Our drone's propellers are moulded in glass-filled nylon, and nylon creeps under a tight nut. We want a liner in the hub that takes the nut's clamping and drives the propeller.

The hub is 10 mm high and has a reamed 12 mm bore. It sits on the motor's flat boss, 18 mm across, over a 6 mm shaft. On top come a washer, with a 6.2 mm bore and 17 mm outside, and an M6 lock nut. Peak torque is 1.25 N m, at up to 7,500 rpm, so the propeller must run true. It is balanced with the liner in place. Propellers are changed in the field, so the shaft must slip in by hand. Six per aircraft makes 1,800 a year, plus spares.

The nut must clamp boss, liner and washer metal to metal, so that the nylon carries no preload. A liner exactly as high as the hub wouldn't ensure this, as boss and washer both reach over the nylon: a hub moulded only 0.05 mm taller would take the whole 1.9 kN worked out below, and creep. The liner is therefore 10.2 mm long, and is pressed in to stand equally proud at both ends, by 0.1 mm on a 10 mm hub. A hub over 10.1 mm is faced down to that, which still leaves 0.05 mm at each end. I turn it from 6061-T6 bar.

The outside is 12.05 mm, a 0.05 mm press in the hub, and is knurled so that it can't slip. At 1.25 N m the hub sees 1.25 / 0.006 = 208 N round its bore. The 6.02 mm bore slips over the shaft with hardly any play. Outside, knurl and bore are cut in one chucking, so that the propeller runs true.

Friction on the boss must carry the torque. At a mean radius of 4.4 mm and a coefficient of 0.15 that takes 1.9 kN from the nut, or 26 MPa on the end face, which is low for this alloy.

Chamfers of 0.3 mm at both ends start the press from either side.

The model, in CadQuery:

```python
"""Propeller sleeve. Knurled and pressed into the hub. The nut clamps it on the bell, metal to metal, and it drives the hub."""

import cadquery as cq

LEAD_IN = 0.3
HUB_H = 10
HUB_BORE, HUB_SLEEVE_PRESS, HUB_SLEEVE_BORE = 12, 0.05, 6.02
HUB_SLEEVE_PROUD = 0.1  # at each end of the hub, so that the nut doesn't clamp the nylon

result = (
    cq.Workplane("XY")
    .circle((HUB_BORE + HUB_SLEEVE_PRESS) / 2)
    .extrude(HUB_H + 2 * HUB_SLEEVE_PROUD)
    .edges("%CIRCLE")
    .chamfer(LEAD_IN)
    .faces(">Z")
    .workplane(origin=(0, 0, 0))
    .hole(HUB_SLEEVE_BORE)
)
```
